A sensor head on a tall, slim tower would sway on its post. This piece closes the head's rear and ties it to the truck's mast.

Positions are from the head's centre line and from the top of its floor.
- The opening is 376 mm wide between thin side walls, and 99 mm high from the floor to a removable top. The floor is steel plate.
- A 5 mm steel band on the mast lies flat against the head's rear. It has 9 mm holes 70 mm to each side, 32 mm up, for M5 screws with 2 mm washers, put in from the mast's side.
- Lamp wires cross through a 22 mm hole in the band, 30 mm to the right and 32 mm up.
- The head weighs about 8 kg and feels the jolts of floor joints.
- One fitter drives the screws, with no hand free inside the head. 300 a year.

Since no hand is free to hold a nut, the plate itself must carry the threads. That sets its thickness: 5 mm gives an M5 thread six turns, where the head's thin side walls would give two or three. An M5 × 12 screw, through 2 mm of washer and 5 mm of band, just fills it.

The rest is a plain rectangle, 376 × 99 mm, laser-cut from S235 and welded to the floor. It fits between the side walls and under the top, so the top still lifts off.

Two M5 threads stand 70 mm to each side of the centre. The band's wide holes take up the error between head and mast, so the threads need no slots. A 22.3 mm hole passes the lamp wires.

The model, in build123d:

```python
"""Head back: y is the height above the ground, with the top of the head's floor at y = 2163; z = 0 lies against the mast's band."""

import math
from build123d import *

STEM_HOLE = 22.3
BAND_T = 5
STAY_X = 70
STAY_Z = 2195
SKIN_T = 2
HEAD_X = 190
HEAD_Z = (2160, 2265)
HEAD_PLATE = 3
CUT = Mode.SUBTRACT


def both(x, y):
    return [(-x, y), (x, y)]


def oblong(x0, x1, y0, y1, r=0):
    return [(x0, y0, r), (x1, y0, r), (x1, y1, r), (x0, y1, r)]


def outline(corners):
    """A face through corners (x, y) or (x, y, radius)."""
    points, turns = [Vector(*c[:2]) for c in corners], []
    for k, (corner, p) in enumerate(zip(corners, points)):
        if len(corner) < 3 or not corner[2]:
            turns.append([p])
            continue
        a, b = (points[k - 1] - p).normalized(), (points[(k + 1) % len(points)] - p).normalized()
        half = math.acos(a.dot(b)) / 2
        run = corner[2] / math.tan(half)
        turns.append([p + a * run, p + (a + b).normalized() * corner[2] * (1 / math.sin(half) - 1), p + b * run])
    edges = []
    for turn, following in zip(turns, turns[1:] + turns[:1]):
        if len(turn) == 3:
            edges.append(Edge.make_three_point_arc(*turn))
        if (turn[-1] - following[0]).length > 1e-6:
            edges.append(Edge.make_line(turn[-1], following[0]))
    return Face(Wire(edges))


def pad(plane, corners, depth, mode=Mode.ADD):
    with BuildSketch(plane) as sketch:
        add(outline(corners))
    extrude(sketch.sketch, amount=depth, dir=plane.z_dir, mode=mode)


def boss(plane, d, depth, at=((0, 0),), mode=Mode.ADD):
    with BuildSketch(plane) as sketch:
        with Locations(*at):
            Circle(d / 2)
    extrude(sketch.sketch, amount=depth, dir=plane.z_dir, mode=mode)


def holes(plane, d, depth, at=((0, 0),)):
    boss(plane, d, depth, at, CUT)


HEAD_ROOM = HEAD_Z[1] - HEAD_Z[0] - 2 * HEAD_PLATE

x, low = HEAD_X - SKIN_T, HEAD_Z[0] + HEAD_PLATE
with BuildPart() as back:
    pad(Plane.XY, oblong(-x, x, low, low + HEAD_ROOM), BAND_T)
    holes(Plane.XY, 5, BAND_T, both(STAY_X, STAY_Z))
    holes(Plane.XY, STEM_HOLE, BAND_T, [(30, STAY_Z)])

result = back.part
```
